- Covers the bare hinge pin of a door leaf between its lowest hinge and the rib above, and passes the leaf's weight down to that hinge.
- Pin: 6 mm, upright, turning with the leaf.
- Below: the flange of a polymer bush, 12 mm across. Above: the flat underside of an aluminium rib. They are 232 mm apart.
- Load: leaf of 2.5 kg, plus 100 N if somebody leans on it, so about 125 N downward.
- Room: 14 mm diameter about the pin, as the leaf turns close to fixed panels.
- In view when the door is open; touched and wiped.
- One on each of two leaves, 400 a year.

The part is a spacer under light compression that people can see, so a length of aluminium tube does it. It is sawn to 232 mm, tumbled and powder coated to match the door.

The outside is 12 mm, the same as the bush's flange: the whole end face bears, and nothing overhangs. That also stays inside the 14 mm allowed. With a 2.5 mm wall the bore is 7 mm, which leaves 0.5 mm all round the pin, enough for the coating and for threading it on without scraping.

The end face measures π/4 × (12² − 7²) = 75 mm², so 125 N presses on the polymer flange with 1.7 MPa. The sleeve turns with pin and leaf, and the sliding takes place on the flange.

The model, in build123d:

```python
"""Lower sleeve."""

from functools import cache
from build123d import *

FLOOR_Z = 226
FLOOR_T = 4
ROOF_Z = 957
FLOOR_TOP = FLOOR_Z + FLOOR_T
POST_H = ROOF_Z - FLOOR_TOP
MID = FLOOR_TOP + POST_H / 2
SKIN_H = 346
STRIP_T = 6
RIB_T = 8
DOOR_Z, DOOR_TOP = MID - STRIP_T / 2 - SKIN_H, MID + STRIP_T / 2 + SKIN_H
KNUCKLE_H = 48
HINGE_PLAY = 0.5
SLEEVE_D, SLEEVE_WALL = 12, 2.5
BLOCK_H = 47.5
HINGE_Z = (DOOR_Z + RIB_T + BLOCK_H + HINGE_PLAY + 1, MID + STRIP_T / 2 + RIB_T + HINGE_PLAY + 1, DOOR_TOP - RIB_T - BLOCK_H - KNUCKLE_H - 1)
SLEEVE_LOW = MID - STRIP_T / 2 - RIB_T - (HINGE_Z[0] + KNUCKLE_H + 1)
UP = (Align.CENTER, Align.CENTER, Align.MIN)


def tube(outer, inner, length):
    with BuildPart() as part:
        Cylinder(outer / 2, length, align=UP)
        Hole(inner / 2)
    return part.part


@cache
def make_lower_sleeve():
    return tube(SLEEVE_D, SLEEVE_D - 2 * SLEEVE_WALL, SLEEVE_LOW)


result = make_lower_sleeve()
```
